An air gripper's cylinder needs a bottom that also rests on the robot's adapter; 400 are wanted a year, for 8 bar. Heights run from the adapter face, and angles from jaw 1: the housing starts at 8 mm, with a 101.2 mm mouth, M5 threads at radius 60 every 60 degrees from 0, and 6 mm dowels at radius 70 (128 and 352 degrees) that reach 4.5 mm down, while a 35.85 mm tube with a 32 mm bore stands at height 2 and the piston lands at height 8 on a ring of 56 to 64 mm with up to 4,600 N. M10 screws (60, 180, 300 degrees) and 6 mm adapter pins (150, 330) pass at radius 72, air passes through M5 ports at radius 61 (45, 75 degrees; O-rings in the housing seal the joint, and blanking screws, 9 mm across and 2.5 mm high with their washers, close unused ports), and 8 mm switches slide up at radius 75 under jaws at 0, 120 and 240 degrees.

The adapter backs this plate, so it works mainly as a lid and a stop. The piston's 4,600 N on a ring of 754 mm² is 6 MPa, well within 6061-T6. It is turned from a sawn disc, milled and drilled from both sides, and hard anodised.

A spigot 101 mm across and 1.5 high centres it only roughly in the housing, with 0.12 mm of play after anodising; the dowels, which have less, place it. Just outside lies a groove 1.5 mm deep for a face O-ring. The M5 screws stand outside that ring and need no sealing. Air at 8 bar over the ring's area pushes the plate off the housing with 6.5 kN, or 1.1 kN a screw. Their heads sink 5.3 mm, to stay clear of the adapter.

The tube rests on a 2 mm ledge and is sealed by an O-ring in the 36 mm bore above. The dowel holes are 0.03 mm loose, so that the plate comes off by hand. They and the adapter's pin holes are plugged during anodising, which would narrow them by 0.04 mm and jam the pins. Slots of 8.2 mm, open to the rim, let in the switches and let out their leads.

CAD program (CadQuery, mm):

```python
"""Base plate."""

from math import cos, radians, sin, tan
import cadquery as cq

BODY_D = 160
BORE_D = 32
FLANK_ANGLES = (60, 180, 300)
PILOT_PLAY = 0.2  # 0.12 is left after hard anodising
LEAD = 0.5  # lead-in chamfers
EDGE = 0.4  # broken edges
SMALL_LEAD = 0.3
REAM_STOCK, REAM_ROOM = 0.2, 0.6  # the drill is so much thinner and deeper
CLEAR = {4: 4.5, 5: 5.5, 10: 11}
DRILL_POINT = 140
RING_DEPTH = 1.15
RING_WIDTH = 2.1
FACE_RING_D, FACE_CORD, FACE_DEPTH, FACE_WIDTH = 104, 2, 1.5, 2.7
FACE_GROOVE_R = FACE_RING_D / 2 + FACE_CORD
SEAL_LEAD = 0.6
CYLINDER_D = 100
MOUTH_D = CYLINDER_D + 2 * SEAL_LEAD
MOUNT_R = 72
PORTS = {"A": (45, 11), "B": (75, 23)}  # angle, and a height in the housing that isn't used here; A opens the jaws, B closes them
BRANCH_R = 61
BASE_T = 8
SPIGOT_H, SPIGOT_BORE = 1.5, 92
BASE_SCREW_R = 60
BASE_SCREWS = 6
BASE_SINK_D, BASE_SINK = 9.5, 5.3
DOWEL_D = 6
DOWEL_R = 70
DOWEL_ANGLES = (128, 352)
DOWEL_IN_BASE = 4.5
DOWEL_PLAY = 0.03
PIN_HOLE_ANGLES = (150, 330)  # 6 H7 on the mounting circle; the adapter's pins stop on the housing, 8 deep
TUBE_SEAT_Z, TUBE_RING_Z = 2, 5
PLUG_SINK = 3
TUBE_D = 36
SWITCH_R, SWITCH_SLOT_W = 75, 8.2


def polar(r, angle, z=0):
    return (r * cos(radians(angle)), r * sin(radians(angle)), z)


def under(r, angle):
    """A point on the underside, in a plane that looks downward and so has its y reversed."""
    return polar(r, -angle)


def groove(r, depth, z, width):
    """Four corners of a seal groove in a profile; a negative width runs downward."""
    return [(r, z - width / 2), (r + depth, z - width / 2), (r + depth, z + width / 2), (r, z + width / 2)]


def turned(profile):
    """The body of revolution of a list of (radius, height)."""
    return cq.Workplane("XZ").polyline(profile).close().revolve(360, (0, 0, 0), (0, 1, 0))


def point_length(d, point=DRILL_POINT):
    return d / 2 / tan(radians(point / 2))


def reamed(d, depth, play=0):
    """What a drill, and a reamer after it, takes away below z = 0."""
    r, core = (d + play) / 2, d - REAM_STOCK
    core_depth = depth + REAM_ROOM
    return turned([(0, 0), (r + SMALL_LEAD, 0), (r, -SMALL_LEAD), (r, -depth), (core / 2, -depth),
                   (core / 2, -core_depth), (0, -core_depth - point_length(core))])


BASE_DOWEL_DEPTH = DOWEL_IN_BASE + 0.5

rim, spigot, tube, bore = BODY_D / 2, (MOUTH_D - PILOT_PLAY) / 2, TUBE_D / 2, BORE_D / 2
top = BASE_T + SPIGOT_H
plate = turned([
    (bore + LEAD, 0), (rim - LEAD, 0), (rim, LEAD), (rim, BASE_T - EDGE), (rim - EDGE, BASE_T),
    (spigot, BASE_T), (spigot, top - SMALL_LEAD), (spigot - SMALL_LEAD, top), (SPIGOT_BORE / 2, top),
    (SPIGOT_BORE / 2, BASE_T), (tube + LEAD, BASE_T), (tube, BASE_T - LEAD),
    *groove(tube, RING_DEPTH, TUBE_RING_Z, -RING_WIDTH),
    (tube, TUBE_SEAT_Z), (bore, TUBE_SEAT_Z), (bore, LEAD),
])

# groove of the face seal
plate = plate.cut(
    cq.Workplane("XY").workplane(offset=BASE_T)
    .circle(FACE_GROOVE_R).circle(FACE_GROOVE_R - FACE_WIDTH)
    .extrude(-FACE_DEPTH)
)

# Upright slots, open to the rim, for M8 proximity switches and their leads.
plate = plate.cut(
    cq.Workplane("XY")
    .polarArray(SWITCH_R + SWITCH_SLOT_W / 2, 0, 360, 3)
    .slot2D(2 * SWITCH_SLOT_W, SWITCH_SLOT_W)
    .extrude(BASE_T)
)

underside = cq.Workplane(cq.Plane(origin=(0, 0, 0), xDir=(1, 0, 0), normal=(0, 0, -1)))
plate = (
    plate.copyWorkplane(underside)
    .pushPoints([under(MOUNT_R, angle) for angle in FLANK_ANGLES])
    .cskHole(CLEAR[10], CLEAR[10] + 2 * SMALL_LEAD, 90)
    .copyWorkplane(underside)
    .pushPoints([under(BASE_SCREW_R, k * 360 / BASE_SCREWS) for k in range(BASE_SCREWS)])
    .cboreHole(CLEAR[5], BASE_SINK_D, BASE_SINK)
    .copyWorkplane(underside)
    .pushPoints([under(MOUNT_R, angle) for angle in PIN_HOLE_ANGLES])
    .cskHole(DOWEL_D, DOWEL_D + 2 * SMALL_LEAD, 90)
    .copyWorkplane(underside)
    .pushPoints([under(BRANCH_R, angle) for angle, _ in PORTS.values()])
    .cboreHole(5, BASE_SINK_D, PLUG_SINK)
)

for angle in DOWEL_ANGLES:
    plate = plate.cut(reamed(DOWEL_D, BASE_DOWEL_DEPTH, DOWEL_PLAY).translate(polar(DOWEL_R, angle, BASE_T)))

result = plate
```
